- Closes one long side of a robot's body and carries the lid's edge. 200 a year.
- Datum: mid-length, top of the floor, the wall's inner face. The rim is 90 mm up.
- Below: a 2 mm mild-steel floor.
- Ends: mild-steel axle plates from 247.5 to 347.5 mm each way. They rise to the rim, and their inner faces lie 2 mm inboard of the datum face.
- The end walls' rims begin 335.5 mm from the middle.
- Lid screws: M5 weld nuts with 6.9 mm pilots, 13 mm inboard, at ±271.5 and ±327.5 mm.
- Lid rests: 12 mm rubber discs, 17 mm inboard, at 0 and ±150 mm. At worst they pass 490 N to this wall.
- Lid seal: 6 mm wide, middle line 4.9 mm inboard, unbroken past the axle plates.
- Outdoors, watertight seams.

This wall joins mild-steel neighbours with watertight seams, so it is 2 mm S235, laser-cut and folded once.

The upright part is 495 mm long and just fills the space between the axle plates. Its top flange runs on past them to 671 mm, because the seal and all four lid screws need a surface there. Beside the plates the flange is narrower, to lie against their inner faces.

The flange is 27 mm wide from the wall's outer face. That reaches 25 mm inboard, 2 mm beyond the edge of the rubber rests.

If two rests share the whole 490 N, each carries 245 N at 17 mm from the wall. Spread over about 46 mm of flange, that is 245 x 17 / 31 mm³ = 134 MPa, under the steel's 235 MPa.

Four 7 mm holes take the weld nuts' pilots, so the nuts sit in place before welding.

The part in CadQuery (millimetres):

```python
"""Side wall. Stands between two axle pads, and its top flange runs on along them; y = 0 is the axles' height, z = 0 the inner face."""

import cadquery as cq

DECK_L, DECK_W = 695, 384
WHEELBASE = 595
AXLE_Z = 197  # the tyre's radius
CORNERS = {"front left": (1, -1), "rear left": (1, 1), "rear right": (-1, 1), "front right": (-1, -1)}
TUB_Z, TUB_H = 150, 92  # ground clearance, depth
SHEET, BEND_R = 2, 2
FLOOR_Z, RIM_Z = TUB_Z + SHEET, TUB_Z + TUB_H
INNER_X = DECK_W / 2 - SHEET
SIDE_FLANGE, END_FLANGE = 27, 12  # folded inward at the rim, for the lid's seal
PAD_W = DECK_L - WHEELBASE
PAD_X, PAD_Y = INNER_X - BEND_R, DECK_L / 2 - PAD_W  # its inner face, and the edge that the side wall meets
LID_SCREWS = [(a * (DECK_W / 2 - 15), b * (DECK_L / 2 - end)) for a, b in CORNERS.values() for end in (20, 76)]
WELD_NUT_HOLE = 7
PAD_Z = PAD_X - INNER_X

foot, top, edge = FLOOR_Z - AXLE_Z, RIM_Z - AXLE_Z, SHEET - SIDE_FLANGE
bend = top - SHEET - BEND_R
angle = (
    cq.Workplane("YZ")
    .moveTo(foot, 0)
    .lineTo(bend, 0)
    .tangentArcPoint((top - SHEET, -BEND_R), relative=False)
    .lineTo(top - SHEET, edge)
    .lineTo(top, edge)
    .lineTo(top, -BEND_R)
    .tangentArcPoint((bend, SHEET), relative=False)
    .lineTo(foot, SHEET)
    .close()
    .extrude(PAD_Y, both=True)
)
flange = cq.Workplane("XY", origin=(0, top - SHEET, edge)).box(
    DECK_L - 2 * END_FLANGE, SHEET, PAD_Z - edge, centered=(True, False, False)
)
holes = (
    cq.Workplane("XZ", origin=(0, top, 0))
    .pushPoints([(y, x - INNER_X) for x, y in LID_SCREWS if x > 0])
    .circle(WELD_NUT_HOLE / 2)
    .extrude(SHEET, both=True)
)

result = angle.union(flange).cut(holes)
```
